- Seals the removable lid of an electronics tub against conductive dust and water jets (IP65).
- Datum: the robot's centre; x forward, y to the side.
- The tub's flat rim surrounds an opening from x = −250 to 345 and y = ±125.5. Outside, it reaches x = −276 to 371 and y = ±152, with its corners cut off between (−250, 152) and (−276, 127.5), and likewise in front.
- Fourteen M5 studs pass through: at y = ±143 for x = −241, −85, 50, 165 and 335; at (−265, ±124); and at (360, ±60).
- Each stud has a metal spacer, 10 mm across and 2 mm high, that sets the gap.
- The lid is opened only for repairs. 50 a year.

The gap is fixed at 2 mm by the spacers, so the free choice is how much foam to put in it. Closed-cell foam 3 mm thick is squeezed by a third: enough to follow a welded rim, while the nuts still pull down on metal.

The gasket covers the whole rim in one piece, so there is no joint to leak. Its holes are 9.7 mm, a little under the spacers, and grip them while the lid is lowered. At least 10 mm of foam lies between each hole and the opening, so the seal runs inside the studs and their holes need no seals of their own.

A laser cuts it from self-adhesive sheet. At 50 a year a cutting die would not pay.

The model, in CadQuery:

```python
"""Lid gasket."""

import cadquery as cq

SHEET = 2
RELIEF = 0.3
TUBE = 25
RAIL_Y = 115
RAIL_REAR = -250
RAIL_OUT = RAIL_Y + TUBE / 2
TUB_FRONT = 345
RIM_Y = 152
END_FLANGE = 26
GASKET_T = 3
LID_SPACER = (5.3, 10, 2)
STUD_ROW = 143
END_ROW = 15
HOLD_X = (-241, -85, 50, 165, 335)
HOLD_Y = (124, 60)
SIDES = (-1, 1)


def both_sides(half):
    """An outline from its half on +y."""
    return [*half, *((x, -y) for x, y in reversed(half))]


HOLD_STUDS = [(x, s * STUD_ROW) for x in HOLD_X for s in SIDES]
HOLD_STUDS += [(x, s * y) for x, y in zip((RAIL_REAR - END_ROW, TUB_FRONT + END_ROW), HOLD_Y) for s in SIDES]

opening = (
    cq.Workplane("XY")
    .center((RAIL_REAR + TUB_FRONT) / 2, 0)
    .rect(TUB_FRONT - RAIL_REAR, 2 * (RAIL_OUT - SHEET))
    .extrude(GASKET_T)
    .edges("|Z")
    .fillet(2)
)

gasket = (
    cq.Workplane("XY")
    .polyline(
        both_sides(
            [
                (RAIL_REAR - END_FLANGE, RAIL_OUT),
                (RAIL_REAR, RIM_Y),
                (TUB_FRONT, RIM_Y),
                (TUB_FRONT + END_FLANGE, RAIL_OUT),
            ]
        )
    )
    .close()
    .extrude(GASKET_T)
    .edges("|Z")
    .fillet(3)
    .faces(">Z")
    .workplane(origin=(0, 0, 0))
    .pushPoints(HOLD_STUDS)
    .hole(LID_SPACER[1] - RELIEF)  # its holes grip the spacers
    .cut(opening)
)

result = gasket
```
